When a robot's turret turns, this part drags the end of a cable chain round with it. 40 a year.

Datum: the turning axis; x right, y to the rear.
- It is screwed to a turret pad (x −60 to 10, y 100 to 150) with M8 at (−45, 132) and (−7, 132).
- The chain's end hangs under it by four M6 screws at radii 388 and 497 mm, at 59.9° and 55.4° from x. Its top is level with the pad.
- A motor seat fills x 31 to 211 up to y 149, just above pad height.
- Two cable-tie mounts, each with an M6 screw, go at (0, 240) and (110, 290).

The chain drags with up to 100 N. It also hangs on the part with about 40 N and a moment of 12 N m.

Pad and chain end lie in one plane, so a flat plate joins them with no bend or weld. It is laser-cut from 8 mm S235 and blackened.

A straight line between the two would run close to the motor seat. The plate therefore goes rearward from the pad first, 70 mm wide, and then swings out to the chain. Its inside corners have radii of 30 and 12 mm.

The weight acts about 0.36 m from the pad: 40 × 0.36 + 12 = 26 N m. Across 70 × 8 mm that is 35 MPa, and the tip sinks about 2 mm, which a chain tolerates. Drag acts in the plate's own plane, where it is far stiffer.

The tip spans radii 370 to 515 mm, so it covers the chain's full width. The tie mounts screw into M6 threads in the plate itself.

CAD program (CadQuery, mm):

```python
"""Rear driver. The twister chain's head is screwed under its tip."""

import math
import cadquery as cq


def polar(r, angle):
    return (r * math.cos(math.radians(angle)), r * math.sin(math.radians(angle)))


CLEAR = {3: 3.4, 4: 4.5, 5: 5.5, 6: 6.6, 8: 9, 10: 11, 12: 13.5, 16: 17.5, 20: 22}
TWISTER = dict(r0=380, r1=505, r=100, cheek=16, bend=192, end=11, holes=(4, 8.5))
TWIST = dict(bent=5, upper=16)
TWISTER["mid"] = (TWISTER["r0"] + TWISTER["r1"]) / 2
TWIST["pitch"] = 2 * TWISTER["r"] * math.sin(math.pi / 2 / TWIST["bent"])
TWIST["step"] = 2 * math.degrees(math.asin(TWIST["pitch"] / 2 / TWISTER["mid"]))
TWISTER["moving"] = TWISTER["bend"] - TWIST["upper"] * TWIST["step"]
TOW_ARM_T = 8
REAR_PAD = dict(x0=-60, x1=10, holes=[(-45, 132), (-7, 132)])
TURRET_TIE = (0, 240)
DRIVER_TIE = (110, 290)

TWISTER_CHEEKS = ((TWISTER["r0"], 1), (TWISTER["r1"], -1))
TWISTER_HEAD_HOLES = [
    polar(r + inward * TWISTER["cheek"] / 2, TWISTER["moving"] - angle)
    for r, inward in TWISTER_CHEEKS
    for angle in TWISTER["holes"]
]

first, last = TWISTER["moving"] - TWISTER["end"], TWISTER["moving"] - 1
near, far = TWISTER["r0"] - 10, TWISTER["r1"] + 10

# Each corner is (x, y, radius)
corners = [
    (REAR_PAD["x0"], 114, 6),
    (REAR_PAD["x1"], 114, 6),
    (REAR_PAD["x1"], 200, 30),
    (*polar(near - 20, first), 30),
    (*polar(far, first), 6),
    (*polar(far, last), 6),
    (*polar(near, last), 12),
    (REAR_PAD["x0"], 290, 30),
]

plate = cq.Workplane("XY").polyline([(x, y) for x, y, _ in corners]).close().extrude(TOW_ARM_T)
for x, y, radius in corners:
    corner = cq.selectors.NearestToPointSelector((x, y, TOW_ARM_T / 2))
    plate = plate.edges("|Z").edges(corner).fillet(radius)

result = (
    plate.faces(">Z")
    .workplane(origin=(0, 0, 0))
    .pushPoints(REAR_PAD["holes"])
    .hole(CLEAR[8])
    .pushPoints(TWISTER_HEAD_HOLES)
    .hole(CLEAR[6])
    .pushPoints([TURRET_TIE, DRIVER_TIE])
    .hole(6)
)
```
